At the end of a robot's base rotation a striker pushes a steel slider along a track in the cast base, and this piece covers the track, keeps the slider in and finally stops it. The slider is 48 mm wide and 80 mm long, with a 34 mm round nose that stands up through the cover and travels 50 mm either way from the middle; a rubber buffer at each end of the track, 24 mm long, 30 mm wide and 13 mm high, may be crushed by 9 mm at most, for after 9.5 mm it fills the end of the track, which is 48.4 mm wide and 14 mm deep with 9 mm corners. The cover lies in a milled seat 83 × 249 mm, 10 mm deep, with 9 mm corners, nothing may stand more than 18 mm above it, and the worst blow is 59 kN on the nose, 23 mm above the seat's rim. 200 a year.

The seat sets the outline, 82 × 248 × 10 mm, which leaves the slot, the screws and the steel to choose. S355 plate cut by laser is enough, with the screw holes drilled in a jig and the piece powder-coated.

The slot is 35.5 mm wide, so the nose runs free and the slider's shoulders stay 6 mm under the plate on each side. It is 150 mm long, so the nose meets its end after crushing the buffer by 8 mm, or by 8.5 mm once the plate has taken up its play of 0.5 mm in the seat. In a slot of 159.5 mm the nose would meet the end only after about 13 mm, but the rubber, 30 × 24 × 13 = 9360 mm³, fills the closed end of the track after 9.5 mm. It would then take the blow itself and press the cover up with nearly the whole 59 kN, more than the two M8 screws at that end can bear. With the shorter slot the blow goes through 49 mm of solid plate into the end of the seat. Under the nose that is 59 000 / (34 × 10) = 174 MPa, half of yield.

The blow also tips the slider, whose trailing end lifts the plate with about 59 × 28 / 80 = 21 kN. That is why four of the eight M8 screws stand near the middle, 14 mm either side. Low button heads stay well under the 18 mm.

The part in build123d (millimetres):

```python
"""Stop keeper."""

import math
from typing import NamedTuple
from build123d import *

CUT = Mode.SUBTRACT
WAYS = {"+x": (1, 0, 0), "-x": (-1, 0, 0), "+y": (0, 1, 0), "-y": (0, -1, 0), "+z": (0, 0, 1), "-z": (0, 0, -1)}
PITCH = {3: 0.5, 4: 0.7, 5: 0.8, 6: 1, 8: 1.25, 10: 1.5, 12: 1.75, 16: 2}  # ISO 261
TAP_DRILL = {3: 2.5, 4: 3.3, 5: 4.2, 6: 5, 8: 6.8, 10: 8.5, 12: 10.2, 16: 14}
CLEARANCE = {3: 3.4, 4: 4.5, 5: 5.5, 6: 6.6, 8: 9, 10: 11, 12: 13.5, 16: 17.5}  # ISO 273
COUNTERBORE = {4: 8, 5: 10, 6: 11, 8: 15, 10: 18, 12: 20, 16: 26}
DRILL_POINT = 118
EDGE_BREAK = 0.5  # on the cut edges that a hand meets


def facing(point, way):
    return Location(Plane(point, z_dir=WAYS.get(way, way)))


class Holes(NamedTuple):
    """Like holes. way: out of the metal; depth: of the full diameter; thread: size, depth and a fine pitch; flat: a counterbore or spot face;
    lead: the chamfer of the mouth."""
    at: list
    way: tuple
    d: float
    depth: float
    thread: tuple = ()
    flat: bool = False
    ream: bool = False
    lead: float = 0

    def pitch(self):
        return self.thread[2] if len(self.thread) > 2 else PITCH[self.thread[0]]

    def mouth(self):
        """The diameter in the face, over the thread and the chamfer."""
        return (self.thread[0] if self.thread else self.d) + 2 * self.lead

    def chamfered(self):
        return self._replace(lead=EDGE_BREAK)

    def reversed(self):
        """The same through holes, from their far end."""
        return self._replace(at=[tuple(Vector(p) - Vector(self.way) * (self.depth - 0.5)) for p in self.at], way=tuple(-Vector(self.way)), depth=self.depth + 3)

    def seen_from(self, place):
        local = Plane(place)
        way = local.to_local_coords(local.origin + Vector(self.way))
        return self._replace(at=[tuple(local.to_local_coords(Vector(p))) for p in self.at], way=tuple(way))


def tapped(at, way, m, depth, through=False):
    return Holes(at, WAYS.get(way, way), TAP_DRILL[m], depth + (3.75 if through else 2.5) * PITCH[m], (m, depth + through * 2 * PITCH[m]))


class Screws(NamedTuple):
    """A pattern of screws. at: on the face with the threads; way: toward the heads; grip: from that face to the heads."""
    at: list
    way: str | tuple
    m: int
    length: float
    grip: float

    def lifted(self, by):
        return [tuple(Vector(p) + Vector(WAYS.get(self.way, self.way)) * by) for p in self.at]

    def threads(self, through=0):
        return tapped(self.at, self.way, self.m, through or math.ceil(self.length - self.grip + 2 * PITCH[self.m]), bool(through))

    def holes(self):
        return Holes(self.lifted(self.grip), WAYS[self.way], CLEARANCE[self.m], self.grip + 0.5)

    def sinks(self, depth):
        return Holes(self.lifted(self.grip + depth), WAYS[self.way], COUNTERBORE[self.m], depth, flat=True)

    def places(self, link=Location()):
        return [link * facing(p, self.way) for p in self.lifted(self.grip)]


CORNERS = [(1, 1), (-1, 1), (-1, -1), (1, -1)]
BOX_TOP = 222


def on(place, points, lift=0):
    return [tuple((place * Pos(u, v, lift)).position) for u, v in points]


TRACK_X = 306
TRAVEL = 50
SLIDER_NOSE = (34, 52)
CRUSH = 8  # of a buffer, when the nose meets the slot's end; the rubber fills the track's end at 9.5
KEEPER = (82, 248, 10)
KEEPER_AT = Pos(TRACK_X, 0, BOX_TOP - KEEPER[2])
KEEPER_SCREWS = Screws(on(KEEPER_AT, [(a * 32.5, b * v) for a, b in CORNERS for v in (14, 103)]), "+z", 8, 20, KEEPER[2])


def outline(points, cubic=False):
    """A face through corners (u, v), or (u, v, radius) where they are rounded; for lofts, the roundings are cubics."""
    corners, runs = [Vector(p[0], p[1]) for p in points], []
    for k, corner in enumerate(corners):
        radius = points[k][2] if len(points[k]) > 2 else 0
        back, on = (corners[k - 1] - corner).normalized(), (corners[(k + 1) % len(corners)] - corner).normalized()
        half = math.radians(back.get_angle(on)) / 2
        reach = radius / math.tan(half)
        handle = reach - 4 / 3 * radius * math.tan((math.pi / 2 - half) / 2)
        middle = (corner + back * handle, corner + on * handle) if cubic else (corner + (back + on).normalized() * (radius / math.sin(half) - radius),)
        runs.append((corner + back * reach, *middle, corner + on * reach) if radius else (corner,))
    edges = []
    for run, following in zip(runs, runs[1:] + runs[:1]):
        if len(run) > 1:
            edges.append(Edge.make_bezier(*run) if cubic else Edge.make_three_point_arc(*run))
        if (following[0] - run[-1]).length > 1e-6:
            edges.append(Edge.make_line(run[-1], following[0]))
    return Face(Wire(edges))


def drill(*patterns):
    for holes in patterns:
        r, point = holes.d / 2, 0 if holes.flat else holes.d / 2 / math.tan(math.radians(DRILL_POINT / 2))
        mouth = [(holes.mouth() / 2, 0)] + [(holes.mouth() / 2 - holes.lead, -holes.lead)] * bool(holes.lead)
        thread = [(holes.thread[0] / 2, -holes.thread[1]), (r, -holes.thread[1])] if holes.thread else []
        tool = Solid.revolve(Plane.XZ * outline([(0, 0), *mouth, *thread, (r, -holes.depth), (0, -holes.depth - point)]), 360, Axis.Z)
        with Locations(*[facing(p, holes.way) for p in holes.at]):
            add(tool, mode=CUT)


KEEPER_HOLES = KEEPER_SCREWS.holes().seen_from(KEEPER_AT)

with BuildPart() as keeper:
    with BuildSketch():
        RectangleRounded(*KEEPER[:2], 9)
        SlotOverall(2 * (TRAVEL + CRUSH) + SLIDER_NOSE[0], SLIDER_NOSE[0] + 1.5, 90, mode=CUT)
    extrude(amount=KEEPER[2])
    drill(KEEPER_HOLES)

result = keeper.part
```
